At the rear of a servo motor, this part shuts in the encoder and carries the feedback receptacle. From the rear bracket's face at z = 0, it centres on a pilot 74.97 mm across and 3 mm high, takes four M4 screws on an 89 mm circle at 60° from horizontal and every 90°, and presses a 1 mm gasket, 75.6 to 82.5 mm across, to 0.8 mm; inside, the encoder is 64 mm across up to z = 22.1, and its wire guides are 58.5 mm across up to z = 35.6. The receptacle faces up, 23 mm square with four M2.5 screws on a 17.5 mm square, centred at z = 27 and 19.5 mm to one side, its gasket's seat 41.5 mm above the axis; the joint must hold IP67 at 105 °C and earth the cover, on 10,000 motors a year.

A closed cup with a side turret suits die casting at 10,000 a year. A380 gives thin walls and an earth path. The main die draws along the axis, and one slide draws the turret upward.

The sides are about 3 mm thick and the end 2.5 mm, which leaves 0.9 mm behind the wire guides. A 75 mm bore centres the cover on the pilot.

The gasket lies in a rebate 0.8 mm deep and 83.8 mm across. Outside it, the four screw lugs stand on the bracket's metal, so the squeeze is 20% however hard the screws are pulled, and the cover is earthed. The lugs are 20 mm high.

The turret's top is milled flat at 41.5 mm for the receptacle's gasket. Its M2.5 threads are blind, 6 mm deep, and extra metal is left inside the cup under the two screws nearest its middle.

The part in build123d (millimetres):

```python
"""Encoder cover."""

import math
from build123d import *

COVER_AT = 157
END_AT = 196
FEEDBACK_AT = 184
STOCK, DRAFT, CORE_DRAFT, CAST_R = 0.5, 1.5, 3, 0.8  # machining stock, draft and inside corners of the die castings
SQUEEZED = 0.8
PITCH = {2.5: 0.45, 3: 0.5, 4: 0.7, 5: 0.8, 6: 1}
TAP_DRILL = {2.5: 2.05, 3: 2.5, 4: 3.3, 5: 4.2, 6: 5}
CLEAR = {2.5: 2.9, 3: 3.4, 4: 4.5, 5: 5.5}
DRILL_POINT = 140
PILOT_D = 75
PILOT_H = 3
COVER_L = END_AT - COVER_AT
COVER_D, COVER_WALL, COVER_EDGE, BAND_D, BAND_H = 79, 2.5, 2.5, 82.5, 14
LUGS, LUG_PCD, LUG_ANGLE, LUG_D, LUG_H = 4, 89, 60, 10, 20
REBATE_D = 83.8  # the gasket's room; outside it the lugs stand on the bracket
TURRET_X, TURRET_W, TURRET_TOP, TURRET_BORE = -19.5, 23, 41.5, 16.5
TURRET_Z = FEEDBACK_AT - COVER_AT
TURRET_FLOOR, TURRET_THREAD = 33, 6
SIGNAL_HOLES = 17.5
ON_FLOOR = (Align.CENTER, Align.CENTER, Align.MIN)


def slope(height, degrees):
    return height * math.tan(math.radians(degrees))


def polar(radius, degrees):
    return radius * math.cos(math.radians(degrees)), radius * math.sin(math.radians(degrees))


def bolt_circle(diameter, count, start):
    return [polar(diameter / 2, start + 360 * k / count) for k in range(count)]


def square(pitch, x=0, y=0):
    return [(x + i * pitch / 2, y + j * pitch / 2) for i, j in ((1, 1), (-1, 1), (-1, -1), (1, -1))]


COVER_SCREWS = bolt_circle(LUG_PCD, LUGS, LUG_ANGLE)


def rounded_outline(corners, plane=Plane.XY):
    """A face through (x, y) corners; a third number is a corner's radius."""
    with BuildSketch(plane) as outline:
        Polygon(*[c[:2] for c in corners], align=None)
        for radius in sorted({c[2] for c in corners if len(c) > 2}):
            spots = [Vector(c[:2]) for c in corners if c[2:] == (radius,)]
            fillet([v for v in outline.vertices() if any((Vector(v) - s).length < 1e-4 for s in spots)], radius)
    return outline.sketch


def half_section(points):
    """A profile of (radius, z), to be revolved about Z."""
    return rounded_outline(points, Plane.XZ)


def drill_depth(size, thread):
    """Depth of the tap drill's full diameter under a blind thread."""
    return thread + 1.6 * PITCH[size]


def tapped_hole(size, thread, flat=False):
    """A blind tapped hole that goes down from z = 0."""
    core, depth = TAP_DRILL[size] / 2, drill_depth(size, thread)
    point = 0 if flat else slope(core, 90 - DRILL_POINT / 2)
    with BuildPart() as hole:
        revolve(half_section([(0, 0), (size / 2, 0), (size / 2, -thread), (core, -thread), (core, -depth), (0, -depth - point)]), Axis.Z)
    return hole.part


def core_pin(diameter, depth, draft=CORE_DRAFT):
    """A drafted pin that goes up from z = 0."""
    with BuildPart() as pin:
        Cone(diameter / 2, diameter / 2 - slope(depth, draft), depth, align=ON_FLOOR)
    return pin.part


def lugs_outline(width):
    with BuildSketch() as outline:
        with PolarLocations(LUG_PCD / 2 - 4, LUGS, LUG_ANGLE):
            SlotCenterToCenter(8, width)
    return outline.sketch


TURRET_FACE = Plane((TURRET_X, TURRET_TOP, TURRET_Z), x_dir=(0, 0, 1), z_dir=(0, 1, 0))
COVER_BORE_H = PILOT_H + 0.5
PILOT_MOUTH = (PILOT_D / 2 + 0.3, SQUEEZED)


def cover_body():
    """The outside of the encoder cover, with its stock."""
    rise = TURRET_TOP + STOCK - 18
    with BuildPart() as body:
        revolve(half_section([(0, 0), (COVER_D / 2 + slope(COVER_L, 1), 0), (COVER_D / 2, COVER_L), (0, COVER_L)]), Axis.Z)
        fillet(body.edges().group_by(Axis.Z)[-1], COVER_EDGE)
        with Locations((0, 0, -STOCK)):
            add(core_pin(BAND_D, BAND_H + STOCK, 1))
        extrude(Pos(0, 0, -STOCK) * lugs_outline(LUG_D + 0.4), LUG_H + STOCK, taper=2)
        fillet(body.edges(Select.NEW).filter_by(lambda e: e.center().Z > 0), CAST_R)
        # The receptacle's turret, drawn by a slide, flush with the cover's end
        with BuildSketch(TURRET_FACE.offset(STOCK)), Locations((2, 0)):
            RectangleRounded(TURRET_W + 4, TURRET_W, 1.5)
        extrude(amount=-rise, taper=-1)
        split(bisect_by=Plane.XY.offset(COVER_L), keep=Keep.BOTTOM)
    return body.part


def cover_room():
    """The room in the encoder cover."""
    depth, mouth = COVER_L - COVER_WALL, PILOT_D / 2 - STOCK + 0.2
    with BuildPart() as room:
        with Locations((0, 0, -STOCK)):
            add(core_pin(2 * mouth, depth + STOCK, 1))
        fillet(room.edges().group_by(Axis.Z)[-1], 1.5)
        # Metal under the receptacle's inner screws
        with BuildSketch(Plane.XY.offset(depth)), Locations((TURRET_X + SIGNAL_HOLES / 2, TURRET_FLOOR + 4.5)):
            RectangleRounded(6, 10, 2.5)
        extrude(amount=TURRET_Z - TURRET_W / 2 - depth, taper=DRAFT, mode=Mode.SUBTRACT)
    return room.part


def turret_pin():
    """The slide's pin, which opens the turret into the room."""
    with BuildPart() as pin:
        with Locations(TURRET_FACE.offset(STOCK) * Rot(180, 0, 0)):
            add(core_pin(TURRET_BORE + 0.6, 19, DRAFT))
    return pin.part


def lug_pins():
    with BuildPart() as pins:
        with Locations((0, 0, -STOCK)), Locations(*COVER_SCREWS):
            add(core_pin(CLEAR[4] - 0.3, LUG_H + STOCK, 1))
    return pins.part


def cover_casting():
    with BuildPart() as casting:
        add(cover_body())
        add(cover_room(), mode=Mode.SUBTRACT)
        add(turret_pin(), mode=Mode.SUBTRACT)
        add(lug_pins(), mode=Mode.SUBTRACT)
    return casting.part


with BuildPart() as cover:
    add(cover_casting())
    split(bisect_by=Plane.XY, keep=Keep.TOP)
    with BuildSketch(TURRET_FACE):
        Rectangle(TURRET_W + 1, TURRET_W + 1)
    extrude(amount=2 * STOCK, mode=Mode.SUBTRACT)
    revolve(half_section([(0, 0), (REBATE_D / 2, 0), (REBATE_D / 2, SQUEEZED), PILOT_MOUTH, (PILOT_D / 2, SQUEEZED + 0.3), (PILOT_D / 2, COVER_BORE_H), (0, COVER_BORE_H)]), Axis.Z, mode=Mode.SUBTRACT)
    with Locations((0, 0, LUG_H)), Locations(*COVER_SCREWS):
        Hole(CLEAR[4] / 2, depth=LUG_H)
    with Locations(TURRET_FACE), Locations(*square(SIGNAL_HOLES)):
        add(tapped_hole(2.5, TURRET_THREAD), mode=Mode.SUBTRACT)

result = cover.part
```
